- Passes drive from a motor pinion to the gear on a crawler's rear axle, without changing the ratio.
- Pinion: 15 teeth. Axle gear: 30 teeth. Both are module 1, 20 degrees, 6 mm wide, with axes 59.2 mm apart.
- The idler turns on a fixed, hardened pin of 7.97 mm, by a bought composite bush 8 x 10 x 6 that is pressed into it. The pin can be set wherever the gear meshes with both.
- Between washer and case floor there are 6.8 mm.
- Tooth force 280 N in normal running; 1,333 N at worst, in either direction. Under 20 rpm.
- Packed in grease, sealed from water.
- 100 a year.

An idler's tooth count does not touch the ratio, so reach decides it. With 36 teeth the centre distances add up to 25.5 + 33 = 58.5 mm, which falls short of 59.2 mm. With 37 they would just reach. I take 38, which makes 26.5 + 34 = 60.5 mm, and the gear sits about 6 mm off the line between the two axes.

The two meshes lie nearly opposite, so their forces add on the pin: 2 x 1,333 / (8 x 6) = 56 MPa on the bush at worst, and 12 MPa in normal running.

It is a plain disc 6 mm wide, as wide as its partners, with 0.8 mm of end play. The blank is turned, hobbed in 16MnCr5 and case-hardened, and the 10 mm bore is ground afterwards, because hardening moves it and the bush needs a true press seat.

The part in CadQuery (millimetres):

```python
"""Rear idler."""

import math
import cadquery as cq

REAR_IDLER_Z = 38
GEAR_W = 6
BACKLASH = 0.1


def polar(r, degrees):
    return r * math.cos(math.radians(degrees)), r * math.sin(math.radians(degrees))


def gear_teeth(teeth):
    """Involute spur teeth of module 1 and 20 degrees, the first on +x."""
    pitch, angle = teeth / 2, math.radians(20)
    base, root, tip = pitch * math.cos(angle), pitch - 1.25, pitch + 1
    radii = [base + (tip - base) * (k / 4) ** 1.5 for k in range(5)]
    rolled = [math.acos(min(1, base / r)) for r in radii]
    half = [math.degrees((math.pi / 2 - BACKLASH) / teeth + math.tan(angle) - angle - math.tan(a) + a) for a in rolled]
    step = 360 / teeth

    sketch = cq.Workplane("XY").moveTo(*polar(root, -half[0]))
    for k in range(teeth):
        mid = k * step
        rise, fall = ([polar(r, mid + s * h) for r, h in zip(radii, half)] for s in (-1, 1))
        sketch = (
            sketch.lineTo(*rise[0])
            .spline(rise[1:], includeCurrent=True)
            .threePointArc(polar(tip, mid), fall[-1])
            .spline(fall[-2::-1], includeCurrent=True)
            .lineTo(*polar(root, mid + half[0]))
            .threePointArc(polar(root, mid + step / 2), polar(root, mid + step - half[0]))
        )
    return sketch.close()


BUSH_D = 10
teeth = REAR_IDLER_Z
bore = BUSH_D
width = GEAR_W

result = (
    gear_teeth(teeth)
    .extrude(width)
    .faces(">Z")
    .workplane(origin=(0, 0, 0))
    .hole(bore)
    .edges(cq.selectors.RadiusNthSelector(0))
    .chamfer(0.3)
)
```
